Two square aluminium tubes, 15 mm outside and 12 inside, hang from a cross-bar in a robot's telescopic shaft, and this part lets each be screwed on. The tube's end butts against the bar's underside, the datum; from there a tongue 8 mm wide, 11.75 long and 3 high reaches into the tube, and an M5 screw comes down through its middle to a depth of 12.5 mm. Each tube may see 4.4 Nm about its own axis, reversing at every pick, and the screw must stay tight for years.

A thin tube wall can't hold an M5 thread, so a block bonded inside the tube has to. I mill it from square 6061 bar to 11.75 mm, which leaves 0.25 across for glue, with 1 mm corners. At 20 mm long it has about 860 mm² of bond.

Glue creeps under a steady pull, so the screw's preload must not pass through it. The plug sits 0.2 mm inside the tube's end and has a slot 2.8 deep across its top. The slot's floor then lies exactly 3 mm down, on the tip of the tongue. The screw clamps metal to metal, and the bond only holds the tube.

The same slot fits the tongue's 8 mm width and takes the twist. The M5 thread runs right through, and the screw engages 9.5 mm of it.

CAD program (CadQuery, mm):

```python
"""End plug: z = 0 at its top, which lies 0.2 below the cross-bar's underside. The screw draws the slot's floor against the cross-bar's tongue, so that the glue bears no preload; the tongue takes the torque."""

import cadquery as cq

GLUE_GAP = 0.25
TONGUE_W = 8
TONGUE_H = 3
SLIDE_TUBE = 15
SLIDE_WALL = 1.5
SLIDE_BORE = SLIDE_TUBE - 2 * SLIDE_WALL
END_PLUG_L = 20
END_PLUG_GAP = 0.2
SPIGOT_R = 1

slot = cq.Workplane("XY").rect(SLIDE_TUBE, TONGUE_W).extrude(-(TONGUE_H - END_PLUG_GAP))

plug = (
    cq.Workplane("XY")
    .rect(SLIDE_BORE - GLUE_GAP, SLIDE_BORE - GLUE_GAP)
    .extrude(-END_PLUG_L)
    .edges("|Z")
    .fillet(SPIGOT_R)
    .cut(slot)
    .faces("<Z")
    .workplane(origin=(0, 0, 0))
    .hole(5)
)

result = plug
```
